A clear 5 mm plastic lid, 166 mm wide, needs the moving half of its rear hinge: 1,500 a year.

From the axis of the 3 mm hinge pin, the lid's top face is 1.5 mm up and its rear edge 3.9 mm forward. The lid has three holes 14.5 mm forward of the axis, 60 mm apart, one in the middle. The pin must stay fixed in your half. The other half has six knuckles, 12.3 mm long, 25.4 mm apart and 3.1 mm in outside radius, centred on the lid.

Opened to 115 degrees, your outer face leans on a slope of the housing, up to 4 mm from the axis, and is the stop. A push of 15 N on the lid, 180 mm out, then has to be held. The top is wiped with ethanol and should have no dirt traps.

The push of 15 N at 180 mm makes 2.7 N m, and the stop is only 4 mm from the pin, so pin and fingers see about 670 N. Plastic knuckles would be poor at that. I use 1.5 mm stainless 304, laser-cut and curled.

Seven fingers, 12.3 mm long, interleave with the six knuckles at 0.4 mm gaps. They share 86 mm of width; 670 N × 3.4 mm at their roots gives about 70 MPa. They curl 290 degrees to a 3.0 mm bore, the pin's own size, so that a crimp holds it.

The flat part starts 3.4 mm from the axis, 0.3 mm clear of the other half. It lies on the lid's top and reaches 21 mm forward, 6.5 mm past the lid's holes, which gives the fixings a lever against the push. It has no holes: studs are welded to its underside, and the top stays smooth.

CAD program (CadQuery, mm):

```python
"""Lid leaf."""

import cadquery as cq

LEAF_T, KNUCKLE, KNUCKLES, KNUCKLE_GAP, KNUCKLE_ROOT, CURL = 1.5, 12.7, 13, 0.4, 3.4, 290
PIN_D = 3
HINGE_L = KNUCKLES * KNUCKLE - KNUCKLE_GAP
LID_LEAF_W = 21

bore = PIN_D
fingers = KNUCKLES // 2 + 1
finger_w = KNUCKLE - KNUCKLE_GAP
mid_r = (bore + LEAF_T) / 2

plate = (
    cq.Workplane("XY", origin=(0, -(LID_LEAF_W + KNUCKLE_ROOT) / 2, bore / 2))
    .rect(HINGE_L, LID_LEAF_W - KNUCKLE_ROOT)
    .extrude(LEAF_T)
)

# the fingers end over the pin
flat_fingers = (
    cq.Workplane("XY", origin=(0, -KNUCKLE_ROOT / 2, bore / 2))
    .rarray(2 * KNUCKLE, 1, fingers, 1)
    .rect(finger_w, KNUCKLE_ROOT)
    .extrude(LEAF_T)
)

leaf = (
    plate.union(flat_fingers)
    .edges("|Z")
    .edges(
        cq.selectors.BoxSelector(
            (1 - HINGE_L / 2, -KNUCKLE_ROOT - 0.1, 0),
            (HINGE_L / 2 - 1, -KNUCKLE_ROOT + 0.1, bore / 2 + LEAF_T),
        )
    )
    .fillet(0.5)
)

curls = (
    cq.Workplane("XZ", origin=(0, 0, mid_r))
    .rarray(2 * KNUCKLE, 1, fingers, 1)
    .rect(finger_w, LEAF_T)
    .revolve(CURL, (0, -mid_r, 0), (-1, -mid_r, 0))
)

result = leaf.union(curls)
```
